This housing hangs a 1.5 kg stepper motor under the bearing shelf of a toilet lift, in line with the screw, and holds it against 2 N m of brake torque; two are needed a year. The motor has a 56.4 mm square flange, a pilot 38.1 mm across and 1.6 mm high, and holes on a 47.14 mm square; the shelf has M5 threads on the same square and a centring recess 44 mm across and 2.5 mm deep. Above the motor's face its shaft reaches 21 mm, and a coupling 25 mm across stands from 6 to 36 mm with set screws facing the rear at 12 and 30 mm, while the screw's end hangs 28 mm below the shelf and must not touch the shaft.

The length follows from the shafts: 21 + 28 mm, plus a 2 mm gap, gives 51 mm between motor and shelf.

It is milled from 6061 as a 60 mm square block. A 38.2 mm bore runs right through. It centres the motor's pilot with 0.1 mm of play and leaves 6.6 mm round the coupling. On top, a spigot of 43.9 mm fits the shelf's recess. It is 2 mm high in a recess of 2.5 mm, so the flat faces carry the clamping and not the spigot. Bore and spigot are cut in one set-up, which keeps motor and screw in line.

Four 5.5 mm holes let long M5 screws clamp motor, block and shelf together. The closed square makes light work of 2 N m. Two 10 mm holes in the rear wall, 12 and 30 mm up, let a key reach the coupling's set screws with everything in place.

CAD program (FreeCAD, mm):

```python
"""Motor lantern. Centres the motor under the shelf; the side holes let a key reach the coupling."""

import FreeCAD as App
import Part
from FreeCAD import Vector

SHELF_RECESS = (44, 2.5)
NEMA_HOLES = 47.14
NEMA_PILOT = 38.1
LANTERN_W, LANTERN_L, SPIGOT_H, KEYHOLE_D, KEYHOLE_Z = 60, 51, 2, 10, (12, 30)
Y, Z = Vector(0, 1, 0), Vector(0, 0, 1)
SIDES = (-1, 1)
CLEAR = {3: 3.4, 4: 4.5, 5: 5.5, 6: 6.6}


def grid(a, b):
    return [Vector(i * a / 2, j * b / 2, 0) for i in SIDES for j in SIDES]


def holes(part, d, points, way, depth):
    return part.cut([Part.makeCylinder(d / 2, depth, p, way) for p in points])


def cones(part, d, points, way):
    """Countersinks of 90 degrees."""
    return part.cut([Part.makeCone(d / 2, 0, d / 2, p, way) for p in points])


lantern = Part.makeBox(LANTERN_W, LANTERN_W, LANTERN_L, Vector(-LANTERN_W / 2, -LANTERN_W / 2, 0))
spigot = Part.makeCylinder((SHELF_RECESS[0] - 0.1) / 2, SPIGOT_H, Vector(0, 0, LANTERN_L))
lantern = lantern.fuse(spigot).removeSplitter()
lantern = holes(lantern, NEMA_PILOT + 0.1, [Vector(0, 0, 0)], Z, LANTERN_L + SPIGOT_H)
lantern = cones(lantern, NEMA_PILOT + 0.9, [Vector(0, 0, 0)], Z)
lantern = holes(lantern, CLEAR[5], grid(NEMA_HOLES, NEMA_HOLES), Z, LANTERN_L)
lantern = holes(lantern, KEYHOLE_D, [Vector(0, 0, z) for z in KEYHOLE_Z], Y, LANTERN_W)

result = lantern
Part.show(result)
```
